The front wheels of a small tracked robot need a fixed axle each, fitted from outside with a hand tool. Zero is the outer face of a steel M3 washer on the plastic frame; outward is positive.

The wheel is a stack of plastic hubs from 0.2 to 14.6 mm with a 4.2 mm bore, and its outer hub face is about 6.8 mm across. It must keep its end play however hard the axle is tightened.

Inward, the washer's bore is 3.2 mm. An M3 lock nut, held by the frame, lies between -8.1 and -12.1, and there is free room to -14.4.

The wheel carries up to 25 N at 5.5 mm. Tightening torque is 0.2 N m above the nut's drag. Dry indoor use, 20,000 pieces a year.

End play that survives tightening calls for a shoulder screw: the shoulder's end clamps on the washer, and the wheel turns on the part left free. The shoulder is 4 mm across and 14.8 mm long, against 14.4 mm of hubs, so 0.4 mm of play always remains.

Below it an M3 thread, 28 mm from under the head to the tip, passes the nut by 1.1 mm so that the locking ring grips fully. The weak point is the thread's core next to the shoulder. There 25 N x 5.5 mm = 138 N mm on 1.34 mm³ gives about 100 MPa. Tightening by 0.2 N m pulls with about 0.2 / (0.2 x 0.003) = 330 N, which on the core's 4.5 mm² adds 75 MPa. Cold-headed low-carbon steel yields above 300 MPa and bears these 180 MPa well.

Cold heading with a rolled thread suits 20,000 a year and wastes little metal. The low domed head is 6.2 mm across, enough to hold the hub without standing beyond its face, and has a 2 mm hexagon socket. Zinc plating protects it.

The part in build123d (millimetres):

```python
"""Axle screw. z points outward, and z = 0 is under the head, 14.8 mm outward of the washer's face."""

from build123d import *

END_PLAY = 0.2
WHEEL_W = 20
WHEEL_PITCH = 45
TRACK_Y = 41.5
HALF_W = 8.4
GROOVE = WHEEL_W - 2 * HALF_W
HUB_FACE = 7.5
INNER_HALF_Y, OUTER_HALF_Y = TRACK_Y - WHEEL_W / 2, TRACK_Y + GROOVE / 2
IDLER_HUB_BACK = 4.7
AXLE_D, AXLE_L = 4, 28
AXLE_THREAD = 3
AXLE_HEAD_D, AXLE_HEAD_H, AXLE_HEAD_RIM, AXLE_KEY, AXLE_KEY_DEPTH = 6.2, 1.9, 0.6, 2, 1.4
AXLE_HEAD_Y = OUTER_HALF_Y + HUB_FACE + END_PLAY
SHOULDER_Y = {-WHEEL_PITCH: INNER_HALF_Y + IDLER_HUB_BACK - END_PLAY, 0: OUTER_HALF_Y - END_PLAY}  # where each free axle's shoulder seats on its washer
FRONT_SHOULDER_L, MIDDLE_SHOULDER_L = (AXLE_HEAD_Y - y for y in SHOULDER_Y.values())


def level(z, way=1):
    """A sketch plane at height z that looks up (1) or down (-1), with x as it is."""
    return Plane((0, 0, z), x_dir=(1, 0, 0), z_dir=(0, 0, way))


shoulder = FRONT_SHOULDER_L

r, tip = AXLE_HEAD_D / 2, -AXLE_L
with BuildPart() as screw:
    with BuildSketch(Plane.XZ):
        with BuildLine():
            crown = (AXLE_KEY * 0.7, AXLE_HEAD_H)
            Polyline(crown, (0, AXLE_HEAD_H), (0, tip), (AXLE_THREAD / 2 - 0.4, tip), (AXLE_THREAD / 2, tip + 0.4), (AXLE_THREAD / 2, -shoulder), (AXLE_D / 2, -shoulder), (AXLE_D / 2, 0), (r, 0), (r, AXLE_HEAD_RIM))
            RadiusArc((r, AXLE_HEAD_RIM), crown, -r)
        make_face()
    revolve(axis=Axis.Z)
    with BuildSketch(level(AXLE_HEAD_H, -1)):
        RegularPolygon(AXLE_KEY / 2, 6, major_radius=False)
    extrude(amount=AXLE_KEY_DEPTH, mode=Mode.SUBTRACT)

result = screw.part
```
